The top cover of an outdoor steering servo (2,000 a year) carries three gear axes and mounts the servo on its plate. From its seat (z 0) and mid-case, in mm: the case below is 40.5×20.2 with 1 mm corner chamfers and centres the cover by half rings of 37.94×17.64; M2 screws reach z 6.05 at x ±17.75, y ±7.6; a 10×3 bearing with a 5.99 shaft and 0.8 seal ring sits at x -10.15, a fixed 2 mm pin up to z 13.8 at x 0.96, and a 6×2.5 bearing at x 10.54, both bearings from z 11.3. Gears sweep 8.61 round the shaft up to z 8.25, 7.77 round the fixed pin and 7.84 round x 10.54, and reach z 11.2; a 2 mm pin circling the shaft at radius 5.7, between z 8.25 and 10.75 with its last 0.2 chamfered, must stop 95° either side of -x under 1.67 N m; the plate lies at z 3.75, with rubber grommets for 4.7 mm holes at x ±24.5, y ±5, entering from the ends.

Three gear axes must keep their spacing, so I mill the cover from 6061 and cut the cavity, both bearing seats and the pin seat in one set-up. At 2,000 a year this also avoids a die.

The cavity is 38×17.7 mm with round ends, one of them centred on the shaft. It clears the gears by 0.24 mm and leaves 1.25 mm walls. Bearing seats are 0.012 mm under size for a press; the pin's blind seat is 2.01 mm, so it slides on. Above the ceiling, a horseshoe pocket takes out metal round the rib of pin and small bearing.

Two lugs, hollowed to 2.1 mm, stop the circling pin. The force is 1.67/0.0057 = 293 N. Each hollow backs only 1.3 mm of the pin's width, so over 1.9 mm of height the pressure is 293/(1.3×1.9) = 119 MPa; 6061-T6 yields at about 275 MPa. Threads start at z 2, so the screws hold by 4.05 mm. The ears are 2.5 mm thick, with a 1 mm fillet above. Seats and threads are masked for clear anodising.

The model, in build123d:

```python
"""Gear cover."""

import math
from collections import namedtuple
from build123d import *

UP = (Align.CENTER, Align.CENTER, Align.MIN)
LENGTH, WIDTH, CORNER = 40.5, 20.2, 1
SCREW_INSET = 2.5  # case screws from the side and end faces
SCREW_X, SCREW_Y = LENGTH / 2 - SCREW_INSET, WIDTH / 2 - SCREW_INSET
SEAT_LEAD_IN = 0.2
Screw = namedtuple("Screw", "d pitch length hole head_d head_h")
CASE_SCREW = Screw(2, 0.4, 30, 2.2, 4, 1.6)
COVER_H, RIM_EDGE = 15, 0.2
PAD_H, PAD_INSET, PAD_CORNER, PAD_EDGE, CHANNEL_X, CHANNEL_W = 0.4, 0.8, 0.6, 0.15, 4.1, 2
BOSS_D, BOSS_H, BOSS_EDGE, BOSS_FOOT, SHAFT_HOLE = 12.2, 1.3, 0.5, 0.5, 6.3
EAR_SPAN, EAR_Z, EAR_T, EAR_CORNER, EAR_FILLET = 56.2, 3.75, 2.5, 1.5, 1
MOUNT_X, MOUNT_Y, MOUNT_D, MOUNT_SLOT = 49, 10, 4.7, 4  # standard servo mounting, for rubber grommets
CAVITY_LENGTH, CAVITY_WIDTH, CAVITY_H, CAVITY_RADIUS = 38, 17.7, 11.3, 1.6
POCKET_H, POCKET_START, POCKET_RADIUS, RIB_W = 14, -3.5, 2.1, 8  # round the bearing rib
LUG_Z, LUG_LENGTH, LUG_Y, CRADLE_D = 8.65, 3.5, 5.2, 2.1  # end stops, each hollowed to the stop pin's round
PIN_SEAT_D, PIN_SEAT_H, REAMER_ROOM_D, REAMER_ROOM_H = 2.01, 2.65, 1.8, 0.55  # the blind seat that slides onto the centre pin
RING_RELIEF = 0.2  # clears a bearing's inner ring
SHAFT_RING_SEAT_D = 7.3
SHAFT_RING_SEAT_H = 1.1
THREAD_START, THREAD_END, THREAD_HOLE = 2, 6.8, 7.8  # for the case screws
Gear = namedtuple("Gear", "module teeth shift helix face backlash topping", defaults=[0])
MIDDLE_HELIX = 20
LAST_HELIX = 8
SLOW_BACKLASH = 0.01
TOPPING = 0.15  # leaves the pinions' tips over 0.45 modules wide, with a tough core under the case
PINION_2 = Gear(0.4, 10, 0.5, MIDDLE_HELIX, 2.5, SLOW_BACKLASH, TOPPING)
WHEEL_3 = Gear(0.4, 35, -0.5, -MIDDLE_HELIX, 2.2, SLOW_BACKLASH)
PINION_3 = Gear(0.5, 11, 0.45, -LAST_HELIX, 4.8, SLOW_BACKLASH, TOPPING)
OUTPUT_WHEEL = Gear(0.5, 33, -0.45, LAST_HELIX, 4, SLOW_BACKLASH)
BEARING_PRESS = 0.012
Bearing = namedtuple("Bearing", "bore d width inner outer")
MR106 = Bearing(6, 10, 3, 7, 8.8)
MR62 = Bearing(2, 6, 2.5, 3.3, 4.9)
OUTPUT_X = -LENGTH / 2 + WIDTH / 2
STOP_R = 5.7
STOP_D = 2
TRAVEL, OVERTRAVEL = 90, 5  # the stops lie beyond the controller's range, by more than the potentiometer errs


def pitch_radius(gear):
    return gear.module * gear.teeth / 2 / math.cos(math.radians(gear.helix))


CENTRE_X = OUTPUT_X + pitch_radius(OUTPUT_WHEEL) + pitch_radius(PINION_3)
HOOD_X = CENTRE_X + pitch_radius(WHEEL_3) + pitch_radius(PINION_2)
CASE_SCREWS = [(x, y) for x in (-SCREW_X, SCREW_X) for y in (-SCREW_Y, SCREW_Y)]
MOUNTS = [(x * MOUNT_X / 2, y * MOUNT_Y / 2) for x in (-1, 1) for y in (-1, 1)]
CRADLE = Vector(-STOP_R, (CRADLE_D - STOP_D) / 2).rotate(Axis.Z, TRAVEL + OVERTRAVEL)
CRADLES = [(OUTPUT_X + CRADLE.X, side * CRADLE.Y) for side in (-1, 1)]


def case_outline(z=0, inset=0):
    with BuildSketch(Plane.XY.offset(z)) as outline:
        Rectangle(LENGTH, WIDTH)
        chamfer(outline.vertices(), CORNER)
        if inset:
            offset(amount=-inset, kind=Kind.INTERSECTION)
    return outline.sketch


def ears_outline(z=0):
    with BuildSketch(Plane.XY.offset(z)) as outline:
        Rectangle(EAR_SPAN, WIDTH)
        chamfer(outline.vertices(), EAR_CORNER)
    return outline.sketch


def pads_outline(z=0):
    with BuildSketch(Plane.XY.offset(z)) as outline:
        Rectangle(LENGTH - 2 * PAD_INSET, WIDTH - 2 * PAD_INSET)
        chamfer(outline.vertices(), PAD_CORNER)
        with Locations((CHANNEL_X, 0)):
            Rectangle(CHANNEL_W, WIDTH, mode=Mode.SUBTRACT)
    return outline.sketch


def cavity_outline(z=0, lugs=False):
    with BuildSketch(Plane.XY.offset(z)) as outline:
        SlotOverall(CAVITY_LENGTH, CAVITY_WIDTH)
        if lugs:
            with Locations(*[(OUTPUT_X + (STOP_D + LUG_LENGTH) / 2, side * (LUG_Y + WIDTH / 2)) for side in (-1, 1)]):
                Rectangle(LUG_LENGTH, WIDTH, mode=Mode.SUBTRACT)
            offset(amount=-CAVITY_RADIUS)  # in and out again rounds the lugs' roots
            offset(amount=CAVITY_RADIUS)
    return outline.sketch


def pocket_outline(z=0):
    """The horseshoe that is left round the rib with the seats of the centre pin and the small bearing."""
    with BuildSketch(Plane.XY.offset(z)) as outline:
        add(cavity_outline())
        SlotCenterToCenter(2 * HOOD_X, RIB_W, mode=Mode.SUBTRACT)
        split(bisect_by=Plane.YZ.offset(POCKET_START))
        fillet(outline.vertices().group_by(Axis.X)[0], POCKET_RADIUS)
    return outline.sketch


def round_edges(part, d, z, x=0):
    """The circular edges of diameter d at height z about the axis at x."""
    return [e for e in part.edges().filter_by(GeomType.CIRCLE) if abs(2 * e.radius - d) < 1e-4 and (e.arc_center - Vector(x, 0, z)).length < 1e-4]


def outer_edges(part, z):
    """The outer edges of the flat faces at height z."""
    return [e for f in part.faces().filter_by(Plane.XY).filter_by_position(Axis.Z, z - 1e-4, z + 1e-4) for e in f.outer_wire().edges()]


ear_top, pad_top = EAR_Z + EAR_T, COVER_H + PAD_H
with BuildPart() as cover:
    extrude(case_outline(), COVER_H)
    chamfer(outer_edges(cover, COVER_H), RIM_EDGE)
    # Ears: a flange all round is blended into the walls, then cut back to the ears' outline
    with Locations((0, 0, EAR_Z)):
        Box(EAR_SPAN, WIDTH + 4 * EAR_FILLET, EAR_T, align=UP)
    fillet(cover.faces().filter_by(Plane.XY).filter_by_position(Axis.Z, ear_top - 0.1, ear_top + 0.1)[0].inner_wires()[0].edges(), EAR_FILLET)
    extrude(ears_outline(), COVER_H, mode=Mode.INTERSECT)
    with BuildSketch(Plane.XY.offset(EAR_Z)):
        with Locations(*MOUNTS):
            Circle(MOUNT_D / 2)
        with GridLocations(EAR_SPAN, MOUNT_Y, 2, 2):
            Rectangle(EAR_SPAN - MOUNT_X, MOUNT_SLOT)
    extrude(amount=EAR_T + EAR_FILLET, mode=Mode.SUBTRACT)
    # Top: two low pads and the output boss
    extrude(pads_outline(COVER_H), PAD_H)
    chamfer(outer_edges(cover, pad_top), PAD_EDGE)
    with Locations((OUTPUT_X, 0, pad_top)):
        Cylinder(BOSS_D / 2, BOSS_H, align=UP)
    fillet(round_edges(cover, BOSS_D, pad_top, OUTPUT_X), BOSS_FOOT)
    fillet(round_edges(cover, BOSS_D, pad_top + BOSS_H, OUTPUT_X), BOSS_EDGE)
    # Gear room, with the two stop lugs
    extrude(cavity_outline(), LUG_Z, mode=Mode.SUBTRACT)
    extrude(cavity_outline(LUG_Z, lugs=True), CAVITY_H - LUG_Z, mode=Mode.SUBTRACT)
    with Locations((0, 0, LUG_Z)), Locations(*CRADLES):
        Cylinder(CRADLE_D / 2, CAVITY_H - LUG_Z, align=UP, mode=Mode.SUBTRACT)
    extrude(pocket_outline(CAVITY_H), POCKET_H - CAVITY_H, mode=Mode.SUBTRACT)
    # Bearing seats and shaft seal
    for x, bearing in ((OUTPUT_X, MR106), (HOOD_X, MR62)):
        with Locations((x, 0, CAVITY_H)):
            Cylinder((bearing.d - BEARING_PRESS) / 2, bearing.width, align=UP, mode=Mode.SUBTRACT)
            Cylinder(bearing.outer / 2, bearing.width + RING_RELIEF, align=UP, mode=Mode.SUBTRACT)
        chamfer(round_edges(cover, bearing.d - BEARING_PRESS, CAVITY_H, x), SEAT_LEAD_IN)
    with Locations((OUTPUT_X, 0, CAVITY_H + MR106.width + RING_RELIEF)):
        Cylinder(SHAFT_RING_SEAT_D / 2, SHAFT_RING_SEAT_H, align=UP, mode=Mode.SUBTRACT)
        Cylinder(SHAFT_HOLE / 2, COVER_H, align=UP, mode=Mode.SUBTRACT)
    # Seat of the centre pin
    with Locations((CENTRE_X, 0, CAVITY_H)):
        Cylinder(PIN_SEAT_D / 2, PIN_SEAT_H, align=UP, mode=Mode.SUBTRACT)
        Cylinder(REAMER_ROOM_D / 2, PIN_SEAT_H + REAMER_ROOM_H, align=UP, mode=Mode.SUBTRACT)
    chamfer(round_edges(cover, PIN_SEAT_D, CAVITY_H, CENTRE_X), SEAT_LEAD_IN)
    # Tapped holes for the case screws
    with Locations(*CASE_SCREWS):
        Cylinder(CASE_SCREW.hole / 2, THREAD_START, align=UP, mode=Mode.SUBTRACT)
        Cylinder(CASE_SCREW.d / 2, THREAD_END, align=UP, mode=Mode.SUBTRACT)
        Cylinder((CASE_SCREW.d - CASE_SCREW.pitch) / 2, THREAD_HOLE, align=UP, mode=Mode.SUBTRACT)

result = cover.part
```
